Two 8 mm lugs stand across a 50 mm square tube and hold the upper pin of a cylinder, 120 in front of the tube's front face. They need help to stay square to the tube. Please design the support that stands on the tube's front, against each lug's inner face.

The tube's outside corners are rounded by 10. Each lug has a 9 mm hole, 30 in front of the tube's face and 25 above its centre line. The cylinder's eye fills the space between the lugs from 102 forward, so stay well behind that. Allow 0.3 kN sideways at the pin for each lug. It lives on a concrete machine's head, splashed and hosed down. 300 a year.

A flat S355 ear, 6 thick, is welded on edge to the tube and bolted to the lug with an M8. Its foot is 30 high, which is all the flat that the tube's rounded corners leave. From there it leans up to the 9 mm hole and keeps at least 14 mm from the hole's centre to each edge. It ends 44 in front of the tube, far short of the cylinder's eye.

If the lug's own weld gave no help at all, 0.3 kN × 120 mm = 36 N m would bend the ear's 30 by 6 root to 200 MPa. That is below S355's yield. Laser cutting gives outline and hole in one go, and the three outer corners are rounded by 10.

The part in FreeCAD (millimetres):

```python
"""Yoke ear. Stands on the tube's front, and holds a lug square to it.

The origin lies 155 behind the tube's front face and 71 below its centre line. -y points forward, and z up."""

import FreeCAD as App
import Part
from FreeCAD import Vector

X = Vector(1, 0, 0)
CLEAR = {3: 3.2, 5: 5.5, 6: 6.6, 8: 9, 10: 11, 12: 13.5}  # ISO 273 medium
YOKE_TUBE, YOKE_WALL, YOKE_Y, YOKE_Z = 50, 5, -130, 71
EAR_T = 6
EAR_BOLT = (-185, 96)

(y, z), face, flat = EAR_BOLT, YOKE_Y - YOKE_TUBE / 2, YOKE_TUBE / 2 - 2 * YOKE_WALL
points = [(face, YOKE_Z - flat), (face, YOKE_Z + flat), (y + 10, z + 14), (y - 14, z + 14), (y - 14, z - 16)]
outline = Part.makePolygon([Vector(-EAR_T / 2, u, v) for u, v in points + points[:1]])
ear = Part.Face(outline).extrude(X * EAR_T)

# Round the corners that stand clear of the tube
corners = [e for e in ear.Edges if abs(e.CenterOfMass.x) < 0.01 and e.CenterOfMass.y < face - 1]
ear = ear.makeFillet(10, corners)

ear = ear.cut(Part.makeCylinder(CLEAR[8] / 2, EAR_T, Vector(-EAR_T / 2, y, z), X))

result = ear
Part.show(result)
```
